- Carries a servo motor's rotor and drives a belt pulley. Stations run rearward from the motor's mounting face.
- Pulley: clamp bush, bore 32.04 mm, gripping from −53 to −24 mm. Belt pull 2.5 kN at −58.5 mm; torque 160 Nm peak, reversing; 4,000 rpm.
- Lip seal: 45 mm, from 1 to 8 mm.
- Front bearing: bore 45 mm, 16 to 41 mm, located on the shaft from behind.
- Rotor sheets: bore 42 mm, 97 to 353 mm, bonded, with a 3 × 3 mm key 255 mm long. A 12 mm ring, bore 41.84 mm, is shrunk on at each end.
- Rear bearing: bore 30 mm, 436 to 455 mm, held both ways, with a standard circlip behind.
- Encoder: taper 1:10, 14 mm at 466 mm, 16 mm long, central M5 screw.
- All seats must run true to the bearings.

Everything is round and must be concentric, so the shaft is turned from C45 bar and its seats are ground between the same two centres. The seal's track should be hardened as well.

Diameters fall from a 54 mm collar towards both ends, so each part slides on from its own side. The collar stops the front bearing at 41 mm and the front ring at 85 mm. Behind the rotor a 38 mm neck forms the rear bearing's shoulder.

The weakest place is the step from 32 to 45 mm at −2 mm. Bending there is 2,500 × 56.5 = 141 Nm, or 44 MPa, with 25 MPa of shear at peak torque. A sharp corner at its foot would raise the 44 MPa threefold or more, and a shaft that turns under belt pull starts to crack there. So the foot has a 2 mm radius; the bush ends 22 mm away and leaves room. The bending stress peaks at about 1.9 × 44 = 84 MPa, against some 250 MPa that C45 bears in lasting reversed bending.

The drive end is plain, 58 mm long, with an M12 centre thread. The keyway is 1.8 mm deep. At peak torque the key presses with 160 / 0.021 = 7.6 kN over 255 mm, about 17 MPa. The rotor seat is 41.94 mm, which leaves 0.06 mm for adhesive.

The part in OpenSCAD (millimetres):

```openscad
// Shaft.

$fn = 96;
eps = 0.01;

LEAD_IN = 0.8;  // chamfer at seats and shoulders
PITCH = [[3, 0.5], [4, 0.7], [5, 0.8], [8, 1.25], [10, 1.5], [12, 1.75]];
STACK_AT = 95;
LAMINATION_T = 0.5;
LAMINATIONS = 520;
STACK_L = LAMINATIONS * LAMINATION_T;
MAGNET_RINGS = 8;
MAGNET_L = 32;
ROTOR_L = MAGNET_RINGS * MAGNET_L;
ROTOR_AT = STACK_AT + (STACK_L - ROTOR_L) / 2;
ROTOR_KEY = 3;
ROTOR_KEY_DEEP = 1.8;
BALANCE_L = 12;
SHAFT_END_D = 32;
SHAFT_END_L = 58;
SHAFT_SHOULDER_AT = -2;
SHOULDER_R = 2;  // at the foot of the step from 32 to 45, against fatigue cracks
SHAFT_TIP_AT = SHAFT_SHOULDER_AT - SHAFT_END_L;
CENTRE_THREAD = 12;
CENTRE_DEEP = 24;
CENTRE_MOUTH = 0.7;  // radius of a 60 degree centre over its thread's diameter
CORE_D = 42;
CORE_PLAY = 0.06;  // filled by the stack's adhesive
COLLAR_D = 54;
NECK_D = 38;  // abutment of the rear bearing
K6 = 0.01;  // the middle of k6, on the shaft end and both journals
TAPER_AT = 466;
TAPER_L = 16;
TAPER_D = 14;
TAPER = 1 / 10;
ENCODER_SCREW = 5;
ENCODER_THREAD = 12;
FRONT_BEARING = [45, 100, 25, 62.2];
FRONT_BEARING_AT = 16;
REAR_BEARING = [30, 72, 19, 44.6];  // 6306
REAR_BEARING_AT = 436;
CLIP_GROOVE = 28.6;
CLIP_SLOT = 1.6;
CLIP_EDGE = 3;

CORE_FROM = ROTOR_AT - BALANCE_L;
CORE_TO = ROTOR_AT + ROTOR_L + BALANCE_L;
CLIP_AT = REAR_BEARING_AT + REAR_BEARING[2];
TAPER_END_AT = TAPER_AT + TAPER_L;
KEYWAY_L = ROTOR_L + ROTOR_KEY + 1;

function drilled_depth(size, deep) = deep + 3 * lookup(size, PITCH);

// A blind tapped hole, down from z = 0.
module tapped(size, deep) {
    core = (size - lookup(size, PITCH)) / 2;
    end = drilled_depth(size, deep);
    rotate_extrude()
        polygon([
            [0, eps], [size / 2, eps], [size / 2, -deep], [core, -deep],
            [core, -end], [0, -end - core * tan(20)]
        ]);
}

// A tapped hole with a 60 degree centre at its mouth.
module centre(size, deep) {
    mouth = CENTRE_MOUTH * size;
    tapped(size, deep);
    translate([0, 0, -mouth / tan(30)])
        cylinder(h = mouth / tan(30) + eps, r1 = 0, r2 = mouth + eps * tan(30));
}

// Half section, from the drive end to the encoder end.
module shaft_outline() {
    end = (SHAFT_END_D + K6) / 2;
    front = (FRONT_BEARING[0] + K6) / 2;
    rear = (REAR_BEARING[0] + K6) / 2;
    core = (CORE_D - CORE_PLAY) / 2;
    collar = COLLAR_D / 2;
    neck = NECK_D / 2;
    abutment = FRONT_BEARING_AT + FRONT_BEARING[2];
    journal_end = CLIP_AT + CLIP_SLOT + CLIP_EDGE;

    drive = [
        [end - 1, SHAFT_TIP_AT], [end, SHAFT_TIP_AT + 1],
        for (i = [0 : 24])
            let (a = 180 - 90 * i / 24)
            [end + SHOULDER_R + SHOULDER_R * cos(a), SHAFT_SHOULDER_AT - SHOULDER_R + SHOULDER_R * sin(a)],
        [front - 1, SHAFT_SHOULDER_AT], [front, SHAFT_SHOULDER_AT + 2.5],
        [front, abutment], [collar - LEAD_IN, abutment],
        [collar, abutment + LEAD_IN], [collar, CORE_FROM]
    ];
    encoder = [
        [core, CORE_FROM], [core, CORE_TO + 1], [core - 1, CORE_TO + 4], [neck, CORE_TO + 4],
        [neck, REAR_BEARING_AT - LEAD_IN], [neck - LEAD_IN, REAR_BEARING_AT], [rear, REAR_BEARING_AT],
        [rear, journal_end - LEAD_IN], [rear - LEAD_IN, journal_end], [TAPER_D / 2, journal_end],
        [TAPER_D / 2, TAPER_AT], [(TAPER_D - TAPER_L * TAPER) / 2, TAPER_END_AT]
    ];
    polygon(concat([[0, SHAFT_TIP_AT]], drive, encoder, [[0, TAPER_END_AT]]));
}

module keyway() {
    translate([CORE_D / 2 - ROTOR_KEY_DEEP, 0, ROTOR_AT + ROTOR_L / 2])
        rotate([0, 90, 0])
            hull()
                for (side = [-1, 1])
                    translate([side * (KEYWAY_L - ROTOR_KEY) / 2, 0, 0])
                        cylinder(h = ROTOR_KEY, d = ROTOR_KEY);
}

difference() {
    rotate_extrude() shaft_outline();

    // circlip groove
    rotate_extrude()
        translate([CLIP_GROOVE / 2, CLIP_AT])
            square([NECK_D - CLIP_GROOVE / 2, CLIP_SLOT]);

    translate([0, 0, SHAFT_TIP_AT])
        rotate([180, 0, 0])
            centre(CENTRE_THREAD, CENTRE_DEEP);
    translate([0, 0, TAPER_END_AT])
        centre(ENCODER_SCREW, ENCODER_THREAD);

    keyway();
}
```
